A tracked robot's road wheels hang on sprung arms, and the top eye of each coil-over damper needs a fixed pivot on the side frame. That pivot is your part. We use six per robot, 360 a year.

The frame is 12 mm steel plate with a 16 mm hole at each place. A closed hull plate lies against its back, so nothing may stand out there. Measured from the frame's outer face, the eye's middle plane is at 32 mm. The eye is 18 mm wide with a 14 mm bore, and it rocks a few degrees as the wheel rises.

At full bump the damper pushes with 4.6 kN, square to the pivot's axis. A damper must come off from the outside with hand tools, in a place that is wet and gritty.

The pivot is a stepped stud, turned from S355 bar, which welds well to the frame. Its foot is 15.7 mm in diameter and enters the hole by 10 mm, stopping 2 mm short of the hull plate. A weld round the 28 mm collar holds it.

The collar is 22.8 mm long and sets the eye's distance. The journal is 13.95 mm in diameter and 18.4 mm long, so an 18 mm eye keeps 0.4 mm of side play. An M10 thread follows, behind a short undercut. Its nut draws a washer against the journal's end and not against the eye, which stays free to rock.

The weakest loaded section is the journal at the collar. The load acts 9.2 mm away: 4,600 × 9.2 = 42 N m, and 159 MPa in 13.95 mm. That is under half the steel's yield.

CAD program (CadQuery, mm):

```python
"""Damper stud."""

import cadquery as cq

HULL_Y = 200
FRAME_T, SPIGOT_PLAY = 12, 0.3  # the track frames, welded all round to the hull's sides
FRAME_Y = HULL_Y + FRAME_T
ARM_W = 60
ARM_Y = FRAME_Y + 2
EYE_W = 18
EYE_D = 12


def spigot(hole):
    """The foot of a piece that is set in a hole of the track frame and welded all round."""
    return (
        cq.Workplane("XY")
        .circle((hole - SPIGOT_PLAY) / 2)
        .extrude(2 - FRAME_T)
        .faces("<Z").edges().chamfer(1)
    )


STUD_COLLAR = ARM_Y + (ARM_W - EYE_W) / 2 - FRAME_Y - 0.2
STUD_END = STUD_COLLAR + EYE_W + 0.4

collar = cq.Workplane("XY").circle(28 / 2).extrude(STUD_COLLAR).edges("%CIRCLE").chamfer(0.5)
pin = (
    cq.Workplane("XY", origin=(0, 0, STUD_COLLAR))
    .circle((EYE_D + 1.95) / 2)
    .extrude(STUD_END - STUD_COLLAR)
    .faces(">Z").edges().chamfer(0.3)
)
neck = cq.Workplane("XY", origin=(0, 0, STUD_END)).circle(8 / 2).extrude(2.5)
head = (
    cq.Workplane("XY", origin=(0, 0, STUD_END + 2.5))
    .circle(10 / 2)
    .extrude(16 - 2.5)
    .faces(">Z").edges().chamfer(1)
)

stud = spigot(16).union(collar).union(pin).union(neck).union(head)

result = stud
```
